A ring is wanted behind each of the two planetary stages of an air drill, one design for both places: 12,000 a year.

Take the fixed ring gear's rear face as datum. The part fills the next 5.5 mm in a 32 mm bore and passes on 9 kN of clamping force. In front, planets run 0.15 mm short of the datum on loose bushes, 5 or 6 mm across, centred 7.5 or 9 mm from the axis; they must not leave their pins. A toothed shaft of up to 9.06 mm turns in the middle.

Behind it lies either a 6201 bearing, to be touched only outside 26 mm diameter, or a flat plate holding a 19 mm bearing. In the second place air leaks from that bearing, and the 32 mm bore ends 1 mm short of the part's rear face. The air must get out there, not through the greased gears.

Both places can share one shape if the rear face does three jobs: press, clear and vent. The rim bears from 26 to 31.85 mm. A recess 0.5 mm deep inside it keeps clear of the turning inner ring. Three grooves, 4 mm wide and 1 mm deep, cross the rim and let leaked air out exactly where the bore has ended.

The rim left between the grooves is about 230 mm², so 9 kN presses it with 39 MPa. The front face is flat and reaches in to a 10.5 mm hole. That clears the shaft by 0.7 mm all round and still covers nearly the whole of every bush, so none can creep off its pin.

All of this presses along one axis, which suits sintered steel: the punch forms recess and grooves at no extra step. The ring is then hardened, because planets rub on it, and both faces are ground to hold the stack's length.

CAD program (OpenSCAD, mm):

```openscad
// Gear spacer. Keeps the planets on their pins. The front one bears on the outer ring of the
// carrier's bearing; the rear one on the motor's plate, clear of its bearing.

$fn = 96;

LARGE = [12, 32, 10];
LARGE_RELIEF = 26;
SPACER_L = 5.5;
SPACER_HOLE = 10.5;
SPACER_RECESS = 0.5;
BLEEDS = 3;
BLEED_W = 4;
BLEED_DEPTH = 1;
BLEED_TAPER = 8;

stock = 0;
eps = 0.01;

d = LARGE[1] - 0.15;
floor = SPACER_L - SPACER_RECESS;

module spacer() {
    rotate_extrude()
        polygon([
            [d / 2, -stock],
            [d / 2, SPACER_L + stock],
            [LARGE_RELIEF / 2, SPACER_L + stock],
            [LARGE_RELIEF / 2 - 0.1, floor],
            [SPACER_HOLE / 2, floor],
            [SPACER_HOLE / 2, -stock],
        ]);
}

// Radial groove, wider towards its open top
module bleed() {
    h = BLEED_DEPTH + stock + eps;
    top = BLEED_W / 2 + h * tan(BLEED_TAPER);
    translate([d / 3, 0, SPACER_L - BLEED_DEPTH])
        rotate([90, 0, 90])
            linear_extrude(height = d / 2, center = true)
                polygon([
                    [-BLEED_W / 2, 0],
                    [BLEED_W / 2, 0],
                    [top, h],
                    [-top, h],
                ]);
}

difference() {
    spacer();
    for (i = [0 : BLEEDS - 1])
        rotate([0, 0, i * 360 / BLEEDS])
            bleed();
}
```
